Each of a breaker's three line terminals lies in a pocket that is open to the front for assembly. This piece fills the opening at the top end of the case. With three per breaker, we need 180,000 a year, for indoor use.

Measure x from the pole's centre, heights from the case's lower edge and depths from the panel. The base has a slot 14.4 mm wide from height 149 to 160, open at depth 61.5 and ending at 48. Grooves widen it to 16.6 mm between heights 150.4 and 152.6. These are sizes at depth 61.5; slot and grooves narrow by half a degree a side towards depth 48.

Once the piece is in, a middle cover closes the slot at depth 61.5 up to height 155.5, except for a way 8.1 mm wide for the terminal key, which is open at the cover's upper end. A front cover lies at depth 78 up to height 160.

A terminal key must still pass from the front, through an oval 7.8 mm wide and 9.2 mm high centred at height 149.5. Phase barriers slide from the front onto a bead 31.6 mm wide at the very top, which has to continue across this piece. On the base it is 2.8 mm high at depth 61.5 and thins towards the panel.

The two covers already shut this piece in from the front, so it only has to be stopped from leaving upwards. Keys that stand out 1.1 mm on each side slide into the base's grooves and do that without a screw.

I injection mould it in flame-retardant polycarbonate. At 180,000 a year a small mould is cheap per piece, and the bead and keys come with it.

The tongue in the slot is 14 mm wide, with 0.2 mm of play a side at the front and 0.09 mm at its inner end, where the slot is narrower. It is hollow underneath: two legs 1.8 mm thick leave a way 10.4 mm wide up to height 155.5. The key's oval ends at 149.5 + 4.6 = 154.1, so it clears the roof by 1.4 mm.

In front of the slot, a head fills the space between the middle cover's end and height 160, and carries the bead on to depth 77.9. The bead is 2.4 mm high here, level with the base's on top and 0.4 mm short of it underneath; the barriers' grooves have to take the base's 2.8 mm anyway. As a solid block it would be 4.5 mm thick. A recess 2.6 mm deep in its top leaves 1.9 mm, close to the legs, so the two cool alike. The recess runs on over the terminal screw with a flat floor, so the roof is 1.9 mm thick there too. A low solid vault up to height 159.1 would make it 159.1 - 155.5 = 3.6 mm, nearly twice the legs. It would cool last and could sink or hold voids, and nothing here needs it.

The model, in CadQuery:

```python
"""Pocket cap. Drawn from above: X across, Y depth, Z height."""

import cadquery as cq

HEIGHT = 160
DRAFT = 0.5
FIT = 0.1
SHOULDER_Y = 155.5
SOCKET_Z = 49
TOP_Z = 61.5
DECK_Z = 78
TONGUE_X = 7
KEY_Y = (150.6, 152.4)
POLE_X = 14.7
BEAD_X = 15.8
BEAD = 2.4


def extruded(start, end, half, y0, y1, taper=0):
    """Extrudes a rectangle, centred across X, from one height to another."""
    return (
        cq.Workplane("XY", origin=(0, (y0 + y1) / 2, start))
        .rect(2 * half, y1 - y0)
        .extrude(end - start, taper=taper)
    )


def drafted(start, end, half, y0, y1):
    """A moulded boss or pocket, which narrows towards its end."""
    return extruded(start, end, half, y0, y1, DRAFT)


def pole_end(y0, y1):
    """The beaded end of a pole, which phase barriers and terminal covers slide on."""
    return (
        cq.Workplane("XZ", origin=(0, y1, HEIGHT - BEAD / 2))
        .rect(2 * BEAD_X, BEAD)
        .extrude(y1 - y0)
        .edges("|Y")
        .fillet(1)
    )


front = DECK_Z - FIT

cap = (
    drafted(HEIGHT - 1, SHOULDER_Y, POLE_X, TOP_Z + FIT, front)
    .union(pole_end(TOP_Z + FIT, front))
    .union(drafted(KEY_Y[0], HEIGHT, TONGUE_X, SOCKET_Z, TOP_Z - FIT))
    .union(extruded(HEIGHT - 3, HEIGHT, TONGUE_X - FIT, TOP_Z - 1, TOP_Z + 1))
    .union(extruded(*KEY_Y, TONGUE_X + 1.1, SOCKET_Z + 1, TOP_Z - 1))  # keys
    .cut(drafted(KEY_Y[0], SHOULDER_Y, TONGUE_X - 1.8, SOCKET_Z - 1, TOP_Z + 1))
    .union(extruded(SHOULDER_Y, HEIGHT - 1, TONGUE_X - FIT, TOP_Z - 1, TOP_Z + 1))
    .cut(drafted(HEIGHT, HEIGHT - 2.6, 13, 64, 76))
    .cut(drafted(HEIGHT, HEIGHT - 2.6, 5.2, 51.3, 65))
)

result = cap
```
